Inside a robot's neck, four cable plugs and a plastic cover have nothing to hold on to. One small piece should serve both, 3,000 times a year. From the floor midway between the wheels, x forward, z up, mm:

The head's steel foot, 5 thick, lies on the arch's crossbeam and offers a plane through x −117.6, z 1,113.4, rising forward at 7.5°. Four M5 screws come up through it, 7 ahead of that point and 25 behind, y ±22. They have no thread yet, and each must hold 200 N. Cables rise 14 behind the point, 24 mm hole.

The cover seats at x −145 and is held by M4 screws from the rear, y ±48, z 1,166. The plugs, 12×8×24, stand upright side by side at y ±7 and ±21, tops at z 1,186, and a technician must reach them once the cover is off.

Room: y ±57 above z 1,128, but only ±33 below it, where the piece goes in through a window in the arch's plastic cap; back to x −160, forward to the head's plate, which leans from x −87 at z 1,115 to −108 at z 1,186. Dry, indoors.

The screws need threads, the cover a seat and the plugs a wall. A bent plate gives all three: a foot over the four screws and an upright leg with two wings. Pressed-in nuts, M5 in the foot and M4 in the wings, make the threads, so the screws can be tightened from one side.

The load is light, and 2 mm galvanised DX51D is enough. It is cut by laser, bent twice and needs no further coating in a dry neck.

The leg cannot rise straight from the foot at x = −145. The rear nuts are 8.7 mm across and centred at x = −142.4, so they reach −146.8. The foot therefore runs back to −155.5, and the sheet slopes forward again to the cover's plane at z = 1,144. The leg is 60 mm wide and takes the row of plugs, 54 mm long, on its front. The wings widen it to 110 mm only between z = 1,154 and 1,186, where the cover's screws are.

The part in build123d (millimetres):

```python
"""Neck bracket. Its nuts draw the head bracket's foot down to the crossbeam; its upright leg holds the head's plugs, and the neck is screwed to its wings."""

import math
from build123d import *

SIDES = (1, -1)  # left, right
CLINCH = {4: (5.4, 7.9, 2), 5: (6.4, 8.7, 2), 6: (8.7, 11, 4)}  # self-clinching nuts: hole, body, height
LEAN = 7.5
ARCH_X = 29
NECK_SCREW_Y = 48
NECK_SCREW_Z = 1166
NECK_TAB_X, NECK_TAB_Y, NECK_TAB_Z, NECK_HEEL_X = -145, 55, (1144, 1154, 1186), -155.5  # the bracket's knee, the foot of its wings, its top
PLATE_T = 3
BRACKET_T = 2
TUBE_B = 15
TUBE_TOP_Z = 1098
MAST_T = 5
MAST_Y = 30
MAST_FOOT = (-35, 16)
MAST_CABLE_A = -14
MAST_CABLE_D = 24
MAST_SCREWS = [(a, y) for a in (7, -25) for y in (22, -22)]


def sin(degrees):
    return math.sin(math.radians(degrees))


def cos(degrees):
    return math.cos(math.radians(degrees))


def tan(degrees):
    return math.tan(math.radians(degrees))


def along(z):
    """Length up the arch's middle plane to height z."""
    return z / cos(LEAN)


ARCH = Plane((ARCH_X, 0, 0), x_dir=(cos(LEAN), 0, sin(LEAN)), z_dir=(-sin(LEAN), 0, cos(LEAN)))  # x fore and aft, z up the uprights
CROSS_S = along(TUBE_TOP_Z) + TUBE_B / 2 + PLATE_T  # the crossbeam's top, up the arch


def facing(point, way, x_dir=None):
    return Plane(point, x_dir=x_dir, z_dir=way)


def outline(points):
    """A face through (x, y) or (x, y, corner radius)."""
    with BuildSketch() as sketch:
        Polygon(*[p[:2] for p in points], align=None)
        for p in points:
            if len(p) > 2 and p[2]:
                fillet(sketch.vertices().sort_by_distance((*p[:2], 0))[0], p[2])
    return sketch.face()


def beside(points, distance):
    """The line that runs at a distance to the left of (x, y, radius) points; the radii stay concentric."""
    spots = [Vector(p[:2]) for p in points]
    ways = [(b - a).normalized() for a, b in zip(spots, spots[1:])]
    moved = []
    for point, spot, before, after in zip(points, spots, [ways[0], *ways], [*ways, ways[-1]]):
        to = spot + Vector(-before.Y - after.Y, before.X + after.X) * (distance / (1 + before.dot(after)))
        moved.append((to.X, to.Y, point[2] - math.copysign(1, before.cross(after).Z) * distance if len(point) > 2 and point[2] else 0))
    return moved


def strip(points, thickness):
    """The section of a sheet or wall that lies to the left of the line."""
    return outline([*points, *beside(points, thickness)[::-1]])


def prism(plane, face, start, end):
    """A face of the plane, drawn along its normal from start to end."""
    return Solid.extrude(plane.offset(start) * face, plane.z_dir * (end - start))


def across(face, y0, y1):
    """A face in x and z, drawn across the robot."""
    return prism(Plane.XZ, face, -y1, -y0)


def lengthwise(face, x0=-300, x1=300):
    """A face in y and z, drawn along the robot."""
    return prism(Plane.YZ, face, x0, x1)


def peg(plane, diameter, length, angle=0.0):
    """A round boss or core pin that stands on the plane and narrows by its draft."""
    if not angle:
        return Solid.make_cylinder(diameter / 2, length, plane)
    return Solid.make_cone(diameter / 2, diameter / 2 - length * tan(angle), length, plane)


def rounded(width, height, radius, centre=(0, 0)):
    with BuildSketch() as sketch:
        with Locations(centre):
            if 2 * radius < min(width, height):
                RectangleRounded(width, height, radius)
            else:
                SlotOverall(max(width, height), min(width, height), rotation=90 * (height > width))
    return sketch.face()


def pierce(holes, depth):
    """Holes (place, way into the sheet, diameter), inside the piece that is being built."""
    add([peg(facing(place, way), diameter, depth) for place, way, diameter in holes], mode=Mode.SUBTRACT)


AHEAD = Vector(1, 0, 0)

t, s, (knee, wing, top) = BRACKET_T, CROSS_S + MAST_T, NECK_TAB_Z
toe = ARCH.from_local_coords((MAST_FOOT[1], 0, s))
with BuildPart() as bracket:
    add(across(strip([(NECK_TAB_X, top), (NECK_TAB_X, knee, t), (NECK_HEEL_X, toe.Z + (NECK_HEEL_X - toe.X) * tan(LEAN), 2 * t), (toe.X, toe.Z)], t), -MAST_Y, MAST_Y))
    add(lengthwise(rounded(2 * NECK_TAB_Y, top - wing, 4, (0, (top + wing) / 2)), NECK_TAB_X, NECK_TAB_X + t))
    pierce([(ARCH.from_local_coords((*p, s)), ARCH.z_dir, d) for places, d in ((MAST_SCREWS, CLINCH[5][0]), ([(MAST_CABLE_A, 0)], MAST_CABLE_D)) for p in places], t)
    pierce([((NECK_TAB_X, side * NECK_SCREW_Y, NECK_SCREW_Z), AHEAD, CLINCH[4][0]) for side in SIDES], t)

result = bracket.part
```
